- Job: give a gripper's metal finger enough friction to hold a plastic microplate of up to 2.5 N by its long sides, also during a power cut.
- There is one pad on each of two opposed fingers, so 500 are needed a year.
- Seat: the flat inner face of the fingertip, 28 mm wide. The gripper body's underside lies 5 mm above the tip's lower end, and the pad must stay below it.
- The two seats are 81 mm apart with the fingers closed and 88.4 mm apart with them open.
- Plate bodies are 81 to 85 mm wide. Open fingers must pass the widest with at least 0.5 mm to spare on each side.
- Springs press each pad on the plate with 9 N at 81 mm and 11 N at 85 mm.
- Wiped with 70% ethanol; 4 to 40 °C.

Two pads at 9 N each must hold 2.5 N, which takes a friction of 2.5 / (2 x 9) = 0.14. Rubber on plastic gives several times that. I choose EPDM because it withstands ethanol.

Thickness is limited by the open fingers. Pads of 1 mm leave 88.4 - 2 = 86.4 mm, or 0.7 mm on each side of an 85 mm body. Pads of 2 mm would leave 84.4 mm, and the fingers could not pass over that plate. Closed, the 1 mm pads stand 79 mm apart, so they still press on the narrowest body.

The pad is 24 mm long, 2 mm short of the fingertip's edge at each end. It is 4.7 mm high, which uses the tip's free height and stays 0.3 mm below the gripper body. The corners are rounded to 1 mm so that they do not start to peel.

It is a plain flat piece, laser-cut from sheet without a tool and glued on.

The part in FreeCAD (millimetres):

```python
"""Finger pad. Z points up, and its zero lies 118 mm below the fingertip's lower end."""

import FreeCAD as App
import Part
from FreeCAD import Vector

GRIP_UNDER = 123
FINGER_TIP = 118

pad = Part.makeBox(24, 1, GRIP_UNDER - 0.3 - FINGER_TIP, Vector(-12, -0.5, FINGER_TIP))
pad = pad.makeFillet(1, [e for e in pad.Edges if e.BoundBox.YLength > 0.5])

result = pad
Part.show(result)
```
